A wooden robot's torso needs an upright front wall, 60 a year for indoor use, between two 4 mm side walls that stand 236 mm apart and have slots 4.3 mm wide and 13 high, centred 255, 299, 325, 351 and 377 mm above the ground. On the same datum and the centreline, a 9 mm neck shelf is glued across its back from 341 to 350 and may push it up or down with 290 N; three M3 screws for the roof's brackets pass at 382, at -107, 0 and 93 across; and an M4 screw with a 7.6 mm head, behind it at 333 on the centreline, must be reached and taken out from the front. Bundles of leads pass forward below a lid whose underside is at 286, and the roof allows a height of 399, but its brackets, which lie on the wall's front and bend back over its top, allow only 393.4.

The wall is a flat panel with many openings, so it is laser-cut from 4 mm birch plywood. Five tabs a side, 12.8 mm high with rounded corners, enter the slots with 0.2 mm of play and set the wall square while the glue dries. The glue faces stay free of varnish.

The strip behind which the shelf is glued is left whole: 290 N on 236 x 9 mm is only 0.14 MPa. All openings keep clear of it.

- Below, an arch 200 mm wide rises to 283, so the leads have a wide way and the lid still meets solid wood.
- A 9 mm hole at 333 passes a driver and lets the 7.6 mm screw head out.
- Above the shelf, two windows of 72 x 26 mm save weight, and leave 7 mm or more of wood to the bracket screws' holes.

The panel ends at 393, 0.4 mm under the bends of the roof's brackets.

CAD program (FreeCAD, mm):

```python
"""Torso front. It is drawn flat, with its front on top; the sketch's y is the height above the ground."""

import math
import FreeCAD as App
import Part
from FreeCAD import Vector

PLY4 = 4
BRACKET_T = 3
PLAY = 0.2  # of a tab in its notch
TAB_ROUND = 1
M3_HOLE = 3.4
BODY_W = 244
INNER_W = BODY_W - 2 * PLY4
BODY_FINGER = 13
TORSO_Y = 60
TORSO_FRONT_Z, TORSO_TABS_Z, TORSO_ARCH = (235, 393), (255, 299, 325, 351, 377), (200, 48)
TORSO_WINDOW, TORSO_WINDOWS_X, TORSO_WINDOWS_Z = (72, 26), 48, 370  # above the neck shelf
BRACKET_HOLE = 14
ROOF_LEAN = 41
EAVE_Y = 12
EAVE_Z = 350
RIDGE_Y = 120
ROOF_SIN, ROOF_COS = math.sin(math.radians(ROOF_LEAN)), math.cos(math.radians(ROOF_LEAN))
ROOF_SCREWS_X = (-107, 0, 93)
NECK_SCREWS_Z = (333, 548)
NECK_KEY_WAY = 9
SIDES = (1, -1)


def roof_under(y):
    """Height of the roof's underside above the ground; here y runs from the robot's front to its back."""
    return EAVE_Z + (RIDGE_Y - abs(y - RIDGE_Y) - EAVE_Y) * ROOF_COS / ROOF_SIN - PLY4 / ROOF_SIN


def rounded_plate(x, y, width, height, radius):
    """Plate with rounded corners, centred on x, y."""
    box = Part.makeBox(width, height, PLY4, Vector(x - width / 2, y - height / 2, 0))
    corners = [e for e in box.Edges if e.BoundBox.ZLength > PLY4 / 2]
    return box.makeFillet(radius, corners)


low, high = TORSO_FRONT_Z
front = Part.makeBox(INNER_W, high - low, PLY4, Vector(-INNER_W / 2, low, 0))
tabs = [rounded_plate(0, z, BODY_W, BODY_FINGER - PLAY, TAB_ROUND) for z in TORSO_TABS_Z]
front = front.multiFuse(tabs).removeSplitter()

# the leads' way forward, below the lid
front = front.cut(rounded_plate(0, low, TORSO_ARCH[0], 2 * TORSO_ARCH[1], 20))
# a driver reaches the M4 screw behind the wall through it, and the screw comes out by it
front = front.cut(Part.makeCylinder(NECK_KEY_WAY / 2, PLY4, Vector(0, NECK_SCREWS_Z[0], 0)))
for s in SIDES:
    front = front.cut(rounded_plate(s * TORSO_WINDOWS_X, TORSO_WINDOWS_Z, *TORSO_WINDOW, 8))
for x in ROOF_SCREWS_X:
    hole_y = roof_under(TORSO_Y - BRACKET_T) - BRACKET_HOLE
    front = front.cut(Part.makeCylinder(M3_HOLE / 2, PLY4, Vector(x, hole_y, 0)))

result = front.removeSplitter()
Part.show(result)
```
